A hand clamp's plunger slides through a steel wall that is only 2 mm thick, and needs a proper guide there. The guide is fixed for good in an 8.4 mm hole in the wall. Distances are from the wall's front face.

- Plunger: 6.35 mm round bar, 16.5 mm of travel.
- Its tip reaches up to 48.5 mm ahead and must stay within 0.5 mm of the axis.
- Side load: about 130 N from a pin some 8 mm behind the face.
- In front, a lock nut on the plunger comes back to 14.7 mm. Behind, a rivet head comes up to 3.5 mm.
- The axis is 12.7 mm above a mounting plate.
- Indoors, oil and chips, a few hundred strokes a shift.
- 200,000 a year at low cost.

Tilt is play divided by guided length, so the bore should use the room on both sides of the wall. The body is 11.5 mm long in front; with the 2 mm neck and a 0.6 mm rim behind, the bore is 14.1 mm. It is reamed to 6.45 mm, 0.1 mm over the plunger. Even if only 13 mm guides fully, a tip 44 mm from the guide's middle wanders 44 × 0.1 / 13 ≈ 0.34 mm.

The 10.5 mm body forms a shoulder against the wall. The 8.4 mm neck has a wall of about 1 mm, thin enough to swage over into a 10 mm rim, so no thread or weld is needed. A mandrel holds the bore at size meanwhile. S355 bar can be both turned and swaged. Neck, shoulder and bore are cut in one chucking, which keeps the bore square to the wall. The front edges have 0.3 mm chamfers, and the piece is zinc plated.

CAD program (CadQuery, mm):

```python
"""Sleeve. z = 0 is the shoulder that bears on the wall."""

import cadquery as cq

CHAMFER = 0.3
BASE_T = 2.0
SLEEVE_D, SLEEVE_L, BORE = 10.5, 11.5, 6.45
NECK_D, RIM_D, RIM_H = 8.4, 10.0, 0.6  # swaged over behind the wall

neck = cq.Workplane("XY").circle(NECK_D / 2).extrude(-BASE_T)
rim = cq.Workplane("XY").workplane(offset=-BASE_T).circle(RIM_D / 2).extrude(-RIM_H)

sleeve = (
    cq.Workplane("XY")
    .circle(SLEEVE_D / 2)
    .extrude(SLEEVE_L)
    .union(neck)
    .union(rim)
    .faces(">Z")
    .workplane()
    .hole(BORE)
    .faces(">Z")
    .edges()
    .chamfer(CHAMFER)
)

result = sleeve
```
